- Gas-tight body of a tilting sewer camera. 200 a year.
- Datum: the tilt axis, which runs across; x points where the camera looks.
- Fork: arms 72 mm apart. Its hub's face is 60 mm behind the axis, with 7.5 mm radii in the corners to the arms. The body tilts 135 degrees each way.
- Trunnions: 15 mm, seated 28 mm from the middle. The left one screws in by M10 × 1, and its 6 mm bore lets the camera's flat cable in and the gas through to the sealed fork; the right one is drawn in by two M2.5 screws, 3 mm above and below the axis, and drives the tilt with up to 0.7 N m.
- Zoom block: 32 × 42 × 56 mm, 3 W, hung behind a 2 mm plate whose back is at x = 11. The plate has M2.5 holes at ±20 and ±25.5 mm.
- Faceplate with window and LEDs: 71 × 97 mm, seated at x = 18.
- A gas valve, M5.
- 1 bar inside, 10 m of water outside.

The zoom block sets the length: 56 mm behind x = 11, 3 mm of air and a 4 mm back wall end at x = −52. With a body 58 mm high, the rear edge swings at 59.5 mm radius, only 0.5 mm inside the fork's hub. The long edges have 8 mm chamfers, without which the corners would strike the radii in the fork.

One block of 6061-T6, milled from the front, leaves only the faceplate, the trunnions and the valve to seal. The room is 42 mm wide in a body of 68 mm, so the sides are 13 mm thick: 6 mm of seat for each trunnion and 7 mm of thread behind it.

At the front the body widens into a flange the size of the faceplate, with an O-ring groove and twelve M2.5 threads. One bar pushes the faceplate off with less than 700 N, under 60 N a screw. The valve goes into the flange from behind, below the body.

Five flutes above and five below add surface for the camera's heat and leave 3.5 mm of wall.

CAD program (build123d, mm):

```python
"""Camera housing. Built on the tilt axis, looking along x."""

from build123d import *

X, Y, Z = Vector(1, 0, 0), Vector(0, 1, 0), Vector(0, 0, 1)
BOTH = (1, -1)
PITCH = {2: 0.4, 2.5: 0.45, 3: 0.5, 4: 0.7, 5: 0.8, 6: 1, 8: 1.25}  # ISO metric coarse
GROOVE = {1.5: (2, 1.15), 2: (2.7, 1.55)}  # O-ring cord: groove width and depth
LEAD = 0.5  # lead-in of bores and shaft ends
AXLE_D = 15
TRUNNION_Y = 28
TRUNNION_SCREW = 3
TRUNNION_THREAD = 10
CAMERA_BACK = -52
CAMERA_Y = 34
CAMERA_Z = 29
CAMERA_BEVEL = 8
FLANGE_X = 4
FACE_BACK = 18
FACE_Y = 35.5
FACE_Z = 48.5
FACE_R = 60.5
FACE_SCREWS = [(a * y, b * z) for y, z in ((31.5, 12), (31.5, 33), (8, 44)) for a in BOTH for b in BOTH]
RECESS_X = 11
ZOOM = (32, 42, 56)
CAMERA_VALVE_Z = -35.5
PLATE_SCREWS = [(a * 20, b * 25.5) for a in BOTH for b in BOTH]


def front(x):
    return Plane.YZ.offset(x)


def level(z):
    return Plane.XY.offset(z)


def spots(points, way):
    """Places for holes or screws, their z along way (out of the work)."""
    return [Plane(tuple(p), z_dir=way).location for p in points]


def stepped(start, *steps, ends=(LEAD, LEAD)):
    """Radius and place along a row of diameters, each given as (diameter, where it ends), with a chamfer at both ends (negative in a bore)."""
    line, z = [], start
    for d, to in steps:
        line += [(d / 2, z), (d / 2, to)]
        z = to
    (r0, z0), (r1, z1), (a, b) = line[0], line[-1], ends
    first = [(r0 - a, z0), (r0, z0 + abs(a))] if a else line[:1]
    last = [(r1, z1 - abs(b)), (r1 - b, z1)] if b else line[-1:]
    return first + line[1:-1] + last


def bored(start, *steps, ends=(LEAD, LEAD)):
    return stepped(start, *steps, ends=(-ends[0], -ends[1]))


class Bore(BasePartObject):
    """A stepped hole from z = 0 down; each step is (diameter, depth), and lead is the chamfer at its mouth."""

    def __init__(self, *steps, lead=0):
        wall = [(r, -z) for r, z in bored(0, *steps, ends=(lead, 0))]
        outline = Wire.make_polygon([(r, 0, z) for r, z in [(0, 0), *wall, (0, wall[-1][1])]])
        super().__init__(Solid.revolve(Face(outline), 360, Axis.Z), mode=Mode.SUBTRACT)


def tap_drill(size, pitch=None):
    return round(size - (pitch or PITCH[size]), 2 if size < 3 else 1)


def thread_depth(size, reach, pitch=None):
    return round(reach + 1.5 * (pitch or PITCH[size]) + 0.1, 1)


def tapped(size, reach, pitch=None, under=()):
    """A blind thread for a screw whose tip comes so deep; under: the steps above it."""
    deep = thread_depth(size, reach, pitch)
    Bore(*under, (size, deep), (tap_drill(size, pitch), thread_depth(size, deep, pitch)))


def seal_groove(outline, grow, cord, plane):
    """The groove of an O-ring that runs round an outline; the plane's z points out of the face."""
    width, depth = GROOVE[cord]
    extrude(plane * outline(grow + width / 2).cut(outline(grow - width / 2)), amount=depth, dir=-plane.z_dir, mode=Mode.SUBTRACT)


def face_outline(grow=0):
    with BuildSketch() as outline:
        Rectangle(2 * (FACE_Y + grow), 3 * FACE_Z)
        for s in BOTH:
            with Locations((0, s * (FACE_Z - FACE_R))):
                Circle(FACE_R + grow, mode=Mode.INTERSECT)
        fillet(outline.vertices(), 6 if grow == 0 else 14 + grow)
    return outline.sketch


CAMERA_ROOM_Y = ZOOM[0] / 2 + 5

with BuildPart() as housing:
    with BuildSketch(front(CAMERA_BACK)) as section:
        Rectangle(2 * CAMERA_Y, 2 * CAMERA_Z)
        chamfer(section.vertices(), CAMERA_BEVEL)
    extrude(amount=FLANGE_X - CAMERA_BACK)
    for s in BOTH:  # cooling flutes
        with BuildSketch(level(s * CAMERA_Z)):
            with Locations(*[(CAMERA_BACK - 4, 9 * k) for k in range(-2, 3)]):
                SlotOverall(2 * (FLANGE_X - CAMERA_BACK), 5)
        extrude(amount=2.5, dir=-s * Z, mode=Mode.SUBTRACT)
    extrude(front(FLANGE_X) * face_outline(), amount=FACE_BACK - FLANGE_X, dir=X)
    extrude(front(FACE_BACK) * face_outline(-9.5), amount=FACE_BACK - RECESS_X, dir=-X, mode=Mode.SUBTRACT)
    with BuildSketch(front(CAMERA_BACK + 4)):
        RectangleRounded(2 * CAMERA_ROOM_Y, ZOOM[1] + 4, 8)
    extrude(amount=RECESS_X - CAMERA_BACK, mode=Mode.SUBTRACT)
    seal_groove(face_outline, -7.5, 1.5, front(FACE_BACK))
    with Locations(*spots([(FACE_BACK, y, z) for y, z in FACE_SCREWS], X)):
        tapped(2.5, 5)
    with Locations(*spots([(RECESS_X, y, z) for y, z in PLATE_SCREWS], X)):
        tapped(2.5, 4.4)
    with Locations(*spots([(RECESS_X, 0, CAMERA_VALVE_Z)], X)):
        Bore((5, RECESS_X - FLANGE_X))
    for s in BOTH:  # seats of the trunnions, each spot-faced for its lead-in
        with Locations(*spots([(0, s * FACE_Y, 0)], s * Y)):
            Bore((AXLE_D + 3, FACE_Y - CAMERA_Y))
        with Locations(*spots([(0, s * CAMERA_Y, 0)], s * Y)):
            Bore((AXLE_D, CAMERA_Y - TRUNNION_Y), lead=LEAD)
    with Locations(*spots([(0, -TRUNNION_Y, s * TRUNNION_SCREW) for s in BOTH], -Y)):
        Bore((2.5, TRUNNION_Y - CAMERA_ROOM_Y))
    with Locations(*spots([(0, TRUNNION_Y, 0)], Y)):
        Bore((TRUNNION_THREAD, TRUNNION_Y - CAMERA_ROOM_Y))

result = housing.part
```
